A soft 34x62x5 pouch cell, 23 g, on 1 mm of foam, needs a holder above a small robot's motors, at up to 50 °C. In mm from the floor under the robot's middle (x left, y tailward), the holder stands on posts at z 31.8 with M2 pilots at (±6.5,-40.2) and (±15.2,36.1), centres the cell at y -5 under a 10 mm strap at y 7.5, and carries a deck at z 40 on M2 at (0,-40) and (±11.5,39). It also holds an upright 21x18x1.6 sensor board, back face y -43.8, centre z 44, and a 15.2 square, 1.2 thick converter board at y 37, underside z 32.6, with parts hanging 4.4 below it. The case leaves x ±22.5 and y ±47, and its bosses come down at (±19,±40), 5.4 across. Its lips, 1.2 thick, stand 0.2 inside the end walls from x ±12.5 to ±18, up to z 32.5. It also has a stop 0.4 above the sensor board and one 0.4 behind the converter, which keep them from sliding out; 50 a year.

The cell must be neither pinched nor left to slide, so it gets a pocket with 0.4 mm all round and walls and floor of 1.2 mm. The side walls are cut away at the strap, which passes round the floor, and the rear wall has an 8 mm gap for the leads.

Both small boards go into grooves rather than onto screws. The sensor drops into two uprights from above, with 0.2 mm on each face. The converter slides in from behind between two rails. The floor is open between them because its coil hangs below. The lips over the rails slope at 45 degrees, so they print without support.

Three 5 mm posts take the deck's screws, and four small tabs on the pocket's walls locate it. Round cut-outs of 6.4 mm let the case's bosses pass.

Printed on its floor in PETG, all this comes as one piece without tooling, and it stays stiff at 50 °C.

The part in CadQuery (millimetres):

```python
"""Battery tray. The cell's pocket, with grooves for the range sensor at the nose and for the boost module at the tail.

x and y are the robot's; z = 0 is the tray's underside, 31.8 above the floor under the robot.
"""

import cadquery as cq

PLAY = 0.2
LEAD_IN = 0.3
SCREW_L = 8
PILOT_D = 1.7
CLEAR_D = 2.3
POST_D = 5
TIP_ROOM = 0.8
WIDTH = 49
WALL = 2
SIDE_X = WIDTH / 2
INNER_X = SIDE_X - WALL
CASE_X, CASE_Y = 19, 40
CASE_SCREWS = [(sx * CASE_X, sy * CASE_Y) for sx in (-1, 1) for sy in (-1, 1)]
UPPER_BOSS_D = 5.4
BOSS_ROOM_D = UPPER_BOSS_D + 1  # kept free for the cover's bosses to come down
CORNER_LIP_X = (12.5, 18)
EYE_Z = 44
RIB_T = 1.6
TAIL_Y, MODULE_T, THIN_MODULE_T = 37, 1.6, 1.2
BOOST_W = 15.2
BOOST_Z = 32.6
CELL_W = 34
CELL_L = 62
CELL_Y = -5
CELL_Z = 34
CELL_R = 1
CELL_LEAD_XS = (8, 6)  # plus, minus
FOAM_T = 1
TRAY_T, CELL_ROOM, TRAY_TOP_Z = 1.2, 0.4, 40
TRAY_Z = CELL_Z - FOAM_T - TRAY_T
TRAY_W, TRAY_L = CELL_W + 2 * (CELL_ROOM + TRAY_T), CELL_L + 2 * (CELL_ROOM + TRAY_T)
NOSE_SCREWS = [(sx * 6.5, -40.2) for sx in (-1, 1)]
EAR_X, EAR_Y = 15.2, 36.1
EAR_SCREWS = [(sx * EAR_X, EAR_Y) for sx in (-1, 1)]
TRAY_TAIL_X, LEDGE, RAIL_TOP_Z = 14, 1, 35.2
TABS, TAB_L = [(sx * (TRAY_W - TRAY_T) / 2, y) for sx in (-1, 1) for y in (-25, -2)], 4
STRAP_Y = 7.5
STRAP_W = 10
RANGER_W, RANGER_H, RANGER_BACK_Y = 21, 18, -43.8
CHEEK = 0.95
UPRIGHT_TOP_ZS = (47, 42.6)  # right, left
UPRIGHT_X = CORNER_LIP_X[0] - PLAY
DECK_T = 1.2
DECK_SCREWS = [(0, -40), (-11.5, 39), (11.5, 39)]
BOARD_TOP_Z = 43.5
PH = {"pitch": 2, "ends": 3.9, "back": -1.35, "mouth": 6.25, "mated": 8.25, "high": 4.8, "wall": 0.5, "pin": 0.5, "wire": 1}
WIRE_D = PH["wire"]
UP = (True, True, False)


def level(z):
    return cq.Workplane("XY", origin=(0, 0, z))


def between(x0, x1, y0, y1, height, z=0):
    """A block between these limits, standing on height z."""
    return (
        cq.Workplane("XY", origin=((x0 + x1) / 2, (y0 + y1) / 2, z))
        .box(abs(x1 - x0), abs(y1 - y0), height, centered=UP)
    )


def pilot_depth(clamped, screw_l=SCREW_L):
    return screw_l - clamped + TIP_ROOM


front, rear, high = CELL_Y - TRAY_L / 2, CELL_Y + TRAY_L / 2, TRAY_TOP_Z - TRAY_Z
groove_y0, groove_y1 = RANGER_BACK_Y - MODULE_T - PLAY, RANGER_BACK_Y + PLAY
rail, boost_y0, boost_y1 = BOOST_W / 2 + PLAY, TAIL_Y - BOOST_W / 2 - PLAY, TAIL_Y + BOOST_W / 2
ledge, lip = BOOST_Z - TRAY_Z, BOOST_Z + THIN_MODULE_T - TRAY_Z

tray = (
    cq.Workplane("XY", origin=(0, CELL_Y, 0))
    .rect(TRAY_W, TRAY_L)
    .extrude(high)
    .edges("|Z")
    .fillet(CELL_R + TRAY_T)
)
posts = level(0).pushPoints(DECK_SCREWS).circle(POST_D / 2).extrude(high)
tabs = level(high).pushPoints(TABS).box(TRAY_T, TAB_L, DECK_T, centered=UP)
floor = (
    between(-UPRIGHT_X, UPRIGHT_X, groove_y0 - CHEEK, front, TRAY_T)
    .union(between(-TRAY_TAIL_X, TRAY_TAIL_X, rear, boost_y1, TRAY_T))
    .union(cq.Workplane("XY", origin=(0, EAR_Y, 0)).slot2D(2 * EAR_X + POST_D, POST_D).extrude(TRAY_T))
    .cut(level(0).pushPoints(CASE_SCREWS).circle(BOSS_ROOM_D / 2).extrude(TRAY_T))
)
tray = tray.union(posts).union(tabs).union(floor)

# Cell pocket, with gaps for the strap and the leads
pocket = (
    cq.Workplane("XY", origin=(0, CELL_Y, TRAY_T))
    .rect(CELL_W + 2 * CELL_ROOM, CELL_L + 2 * CELL_ROOM)
    .extrude(high)
    .edges("|Z")
    .fillet(CELL_R)
)
leads = between(min(CELL_LEAD_XS) - 2 * WIRE_D, max(CELL_LEAD_XS) + 4 * WIRE_D, CELL_Y, rear, high, TRAY_T)
tray = tray.cut(pocket).cut(leads)
for sx in (-1, 1):
    tray = tray.cut(
        between(sx * CELL_W / 2, sx * INNER_X, STRAP_Y - STRAP_W / 2 - 2 * PLAY, STRAP_Y + STRAP_W / 2 + 2 * PLAY, high)
    )

# Uprights for the range sensor, braced to the pocket's front wall
for sx, top_z in zip((-1, 1), UPRIGHT_TOP_ZS):
    tray = tray.union(
        between(sx * (RANGER_W / 2 - LEDGE), sx * UPRIGHT_X, groove_y0 - CHEEK, groove_y1 + CHEEK, top_z - TRAY_Z)
    ).union(between(sx * (UPRIGHT_X - RIB_T), sx * UPRIGHT_X, groove_y1, front, high))
tray = tray.cut(
    between(-RANGER_W / 2 - PLAY, RANGER_W / 2 + PLAY, groove_y0, groove_y1, RANGER_H, EYE_Z - RANGER_H / 2 - TRAY_Z)
)
tray = (
    tray.edges("|Y")
    .filter(lambda e: e.Center().z > min(UPRIGHT_TOP_ZS) - TRAY_Z - PLAY)
    .filter(lambda e: abs(abs(e.Center().x) - RANGER_W / 2 - PLAY) < PLAY / 2)
    .chamfer(2 * LEAD_IN)
)

# Rails for the boost module, which slides in from behind with its coil downward
for sx in (-1, 1):
    tray = tray.union(
        between(sx * (rail - LEDGE), sx * (rail + RIB_T), boost_y0, boost_y1, RAIL_TOP_Z - TRAY_Z)
    )
half = [(rail - LEDGE, 0), (rail - LEDGE, ledge), (rail, ledge), (rail, lip), (rail - LEDGE, lip + LEDGE)]
tray = tray.cut(
    cq.Workplane("XZ", origin=(0, boost_y1, 0))
    .polyline(half + [(-x, z) for x, z in reversed(half)])
    .close()
    .extrude(boost_y1 - boost_y0)
)

tray = tray.copyWorkplane(level(TRAY_T)).pushPoints(NOSE_SCREWS + EAR_SCREWS).hole(CLEAR_D, TRAY_T)

# Pilot holes with a lead-in
tray = (
    tray.copyWorkplane(level(high))
    .pushPoints(DECK_SCREWS)
    .cskHole(PILOT_D, PILOT_D + 2 * LEAD_IN, 90, pilot_depth(BOARD_TOP_Z - TRAY_TOP_Z))
)

result = tray
```
